This hub joins a mower's cutting disc to its motor, which turns at 3,000 rpm with up to 0.22 N m and takes knocks when a blade meets a stone. The datum is the disc's upper face. The motor's face is 19.5 mm above it, and an 8 mm shaft points down from there for 18.5 mm, with a flat that leaves 7 mm across its last 14.5 mm and an M4 thread in its end. The plastic disc is 3 mm thick, has a 14.2 mm centre hole and is held by three M4 screws on a 24 mm circle. A fixed collar with a 21 mm bore surrounds the shaft from 9 mm upward. Wet grass is everywhere. Yearly need: 20,000.

The D-shaped bore drives the choice of process. It is blind from one side, and pressing forms it with the outside in one stroke, while a turned hub would need broaching. Sintered stainless steel stands the wet grass, and at 20,000 a year the die is worth having.

At 0.22 N m the flat carries about 125 N on 37 mm², little over 3 MPa, which leaves plenty for knocks. The bore is 14 mm deep and bears on the shaft's end, where an M4 screw from below draws it tight.

A flange, 34 mm wide and 8 thick, gives the disc a flat seat and takes three tapped holes. A 14 mm spigot, 2.5 mm long, centres the disc. Above, an 18 mm boss runs up inside the collar with 1.5 mm all round, a narrow way for grass to reach the shaft.

The model, in CadQuery:

```python
"""Disc hub."""

import cadquery as cq

WALL = 3  # thickness of the disc, and of the floor on which the motor stands
CUTTER_SHAFT = (8, 18.5, 14.5, 4)
SHAFT_FLAT = 1
SHAFT_PLAY = 0.06
CUT_Z = 20
CUP_Z = (42.5, 160)
DISC_Z, DISC_PCD, DISC_HUB = CUT_Z + 3, 24, (34, 8, 18, 7, 14, 2.5)  # hub: flange, boss and spigot as diameter and length


def shaft_seat(shaft, face):
    """The D-shaped bore for a motor's shaft, which points down from a face; its floor bears on the shaft's end."""
    diameter, length, flat, _ = shaft
    r, floor = (diameter + SHAFT_PLAY) / 2, face - length
    key = cq.Workplane("XY", origin=(r - SHAFT_FLAT, 0, floor - 1)).box(diameter, 10, flat + 0.5, centered=(False, True, False))
    return cq.Workplane("XY", origin=(0, 0, floor)).circle(r).extrude(length).cut(key)


MOTOR_Z = CUP_Z[0] + WALL
HUB_Z = DISC_Z + WALL

flange, thick, boss_d, rise, spigot, drop = DISC_HUB
hub = (
    cq.Workplane("XY")
    .circle(flange / 2).extrude(thick)
    .faces(">Z").workplane().circle(boss_d / 2).extrude(rise)
    .faces("<Z").workplane().circle(spigot / 2).extrude(drop)
    .cut(shaft_seat(CUTTER_SHAFT, MOTOR_Z - HUB_Z))
    .faces("<Z").workplane(origin=(0, 0, 0)).hole(CUTTER_SHAFT[3] + 0.5)
    .faces(">Z").workplane(origin=(0, 0, 0)).polarArray(DISC_PCD / 2, 60, 360, 3).hole(4)
)

result = hub
```
